- Job: the tilting joint between an exoskeleton's leg strut and the plate on the front of the thigh.
- All sizes are from the tilt axis, which lies level across the thigh.
- Strut: 8 mm thick, its inner face 5.5 mm in front of the axis. Two M3 screws, 14 mm long, come through it 6.5 mm above and below the axis.
- Thigh plate: outer face 5.5 mm behind the axis. Two lugs, with inner faces 8.6 mm to each side, turn on a 4 mm pin 24 mm long.
- The plate tilts 15 degrees each way and must stop there.
- An O-ring on each side, 6 mm bore and 2 mm cord, needs a gap of 1.6 mm to give some drag.
- Load: 100 N, forward or back. Outdoors, sweat. 600 a year.

Only 11 mm lies between strut and plate, so the block itself has to be joint, stop and ring carrier. I mill it from 6061-T6; 100 N is little, and aluminium takes the M3 threads directly.

Seen from the side, its rear is round about the pin with a 5.4 mm radius, which clears the plate by 0.1 mm. Two flats run off that nose at 15 degrees, up and down. When the plate has tilted 15 degrees it is parallel to a flat about 9 mm long, with the same 0.1 mm still between them. It comes to rest on the flat's outer end 0.6 degrees later, at 15.6, so as drawn it misses the stop at 15. The flats must run off at 14.4 degrees instead: the plate then stops at 15.0, and no separate stop is needed.

The body is 14 mm wide, which leaves the 1.6 mm gap to each lug and squeezes the 2 mm cord by a fifth. A 6 mm spigot on each side carries the ring and ends 0.2 mm short of the lug. The pin is pressed in a 3.98 mm bore and turns in the plate. The threads pass 3 mm clear of that bore, and the screws reach 6 mm in.

CAD program (CadQuery, mm):

```python
"""Pivot block. Its two flats stop the thigh plate's tilt, and a spigot on each side carries an O-ring.
X runs up and down the thigh, Y along the tilt axis, Z forward to the strut."""

import math
import cadquery as cq

PRESS = 0.02

DRAG_GAP = 1.6
END_PLAY = 0.1
PIVOT_SIZE = (20, 14)
PIVOT_OFF = 5.5
PIVOT_PIN = 4
PIVOT_SCREW_X = 6.5
TILT = 15
PIVOT_SPIGOT = 6

LUG_Y = PIVOT_SIZE[1] / 2 + DRAG_GAP

# Corners of the knuckle that faces -z: round between two flats
radius = PIVOT_OFF - 0.1
tilt = math.radians(TILT)
end = (radius * math.sin(tilt), -radius * math.cos(tilt))
high = (end[0] + 9 * math.cos(tilt), end[1] + 9 * math.sin(tilt))

reach = LUG_Y - 2 * END_PLAY
spigot = cq.Workplane("XZ").circle(PIVOT_SPIGOT / 2).extrude(reach, both=True)
pin = cq.Workplane("XZ").circle((PIVOT_PIN - PRESS) / 2).extrude(reach, both=True)
screws = (
    cq.Workplane("XY")
    .pushPoints([(PIVOT_SCREW_X, 0), (-PIVOT_SCREW_X, 0)])
    .circle(3 / 2)
    .extrude(2 * PIVOT_OFF, both=True)
)

result = (
    cq.Workplane("XZ")
    .moveTo(-end[0], end[1])
    .threePointArc((0, -radius), end)
    .lineTo(*high)
    .lineTo(high[0], PIVOT_OFF)
    .lineTo(-high[0], PIVOT_OFF)
    .lineTo(-high[0], high[1])
    .close()
    .extrude(PIVOT_SIZE[1] / 2, both=True)
    .union(spigot)
    .cut(pin)
    .cut(screws)
)
```
